After winding, the slots of a 400 V motor stator are still open toward the rotor. Design the piece that shuts one. There are twelve to a motor, so 72,000 a year.

Work from the slot's centre line. The steel mouth is 3 mm wide. A 0.5 mm insulating liner, 81 mm long, covers the slot's inside; its two lips end 2 mm either side of the centre line. The piece lies on those lips, under the coils. The coils leave no height at 5.4 mm from the centre line, rising evenly to 1 mm at 1.4 mm. It is pushed in from one end of the slot and then varnished in place.

The surface path from wire to tooth tip must be at least 3 mm. The winding is class F.

What matters is a long surface path in almost no height, so this is a strip of polyethylene naphthalate (PEN) film, cut on a steel-rule die.

Width and thickness settle each other. The strip overlaps each lip, and the path to steel is that overlap plus the lip's 0.5 mm edge. For 3 mm I need 2.5 mm of overlap, hence 2 × (2 + 2.5) = 9 mm of width. At 4.5 mm from the centre line the coils leave about 0.2 mm, so 0.25 mm film just fills the space and is held lightly until the varnish sets. Thicker film would foul the wire at its edges.

It is 81 mm long, as long as the liner, so the mouth is covered to both ends. Corners of 2 mm radius help it slide in without catching a turn. Ordinary polyester film (PET) is usually rated for only 130 °C, and class F means 155 °C, so it would fall 25 °C short. The strip is therefore PEN, in a grade rated for 155 °C. Its life in the varnished winding is still to be tested.

The part in CadQuery (millimetres):

```python
"""Slot wedge. A strip of PEN film, rated for 155 C, that is pushed in under the coils after winding, and shuts the slot's mouth."""

import cadquery as cq

SHEET_T = 0.5
SHEETS = 152
LINER_PROUD = 2.5
WEDGE_W, WEDGE_T, WEDGE_CORNER = 9, 0.25, 2  # it laps both lips of the liner, for 3 mm of creepage at the slot's mouth
STACK_L = SHEETS * SHEET_T
LINER_L = STACK_L + 2 * LINER_PROUD

wedge = (
    cq.Workplane("XY")
    .rect(WEDGE_W, LINER_L)
    .extrude(WEDGE_T)
    .edges("|Z")
    .fillet(WEDGE_CORNER)
)

result = wedge
```
